Please design the plate that joins a cart's fixed rear wheel fork to the frame. Datum is the centre of its upper face, x along the cart, y across.

Above it lies a 5 mm frame bearer, flat over x ±60, with 13.5 mm holes at (±32, ±18) and 8 mm reamed holes at (±42, 0). Below, two 8 mm cheeks are welded on, their inner faces 66 apart and their top edges 96 long in x. Between them turns a tyre 60 wide, whose top is 20 below the datum. The wheel is already in the fork when the fork is fitted, so screws can only be turned from above.

The wheel brings up to 3 kN upward, and 1 kN sideways at the floor, 220 below the datum. It must hold the wheel straight. Dry halls; 80 a year.

Nothing can be held from below, so the plate itself carries the threads: four M12 at (±32, ±18).

It is 12 mm S235. That gives each screw one diameter of thread and leaves 8 mm above the tyre. The side force makes 1 kN x 0.22 m = 220 N m, about 1.5 kN on each of the two loaded screws. Their 19 mm lever to the cheek bends the plate to roughly 30 MPa, through the screw holes.

The outline is 104 x 90 mm. The cheeks cover 96 x 82, so a 4 mm ledge is left all round for the weld. Its 104 mm also stays within the bearer's flat.

Clearance holes don't set a wheel straight, so two 8 mm dowel holes at x ±42 do. They are reamed after welding, because the weld would pull them out of place.

A flat plate with plain holes suits laser cutting; then it is tapped, welded and coated.

CAD program (CadQuery, mm):

```python
"""Fork top."""

import cadquery as cq

SIDES = (-1, 1)
FORK_L = 104
FORK_TOP_T = 12
FORK_TOP_W = 90
FORK_BOLTS, FORK_DOWELS = [(x, y) for x in (-32, 32) for y in (-18, 18)], [(s * 42, 0) for s in SIDES]

top = (
    cq.Workplane("XY")
    .box(FORK_L, FORK_TOP_W, FORK_TOP_T, centered=(True, True, False))
    .translate((0, 0, -FORK_TOP_T))
    .edges("|Z")
    .fillet(3)
)
top = top.cut(cq.Workplane("XY").pushPoints(FORK_BOLTS).circle(12 / 2).extrude(-FORK_TOP_T))
top = top.cut(cq.Workplane("XY").pushPoints(FORK_DOWELS).circle(8 / 2).extrude(-FORK_TOP_T))

result = top
```
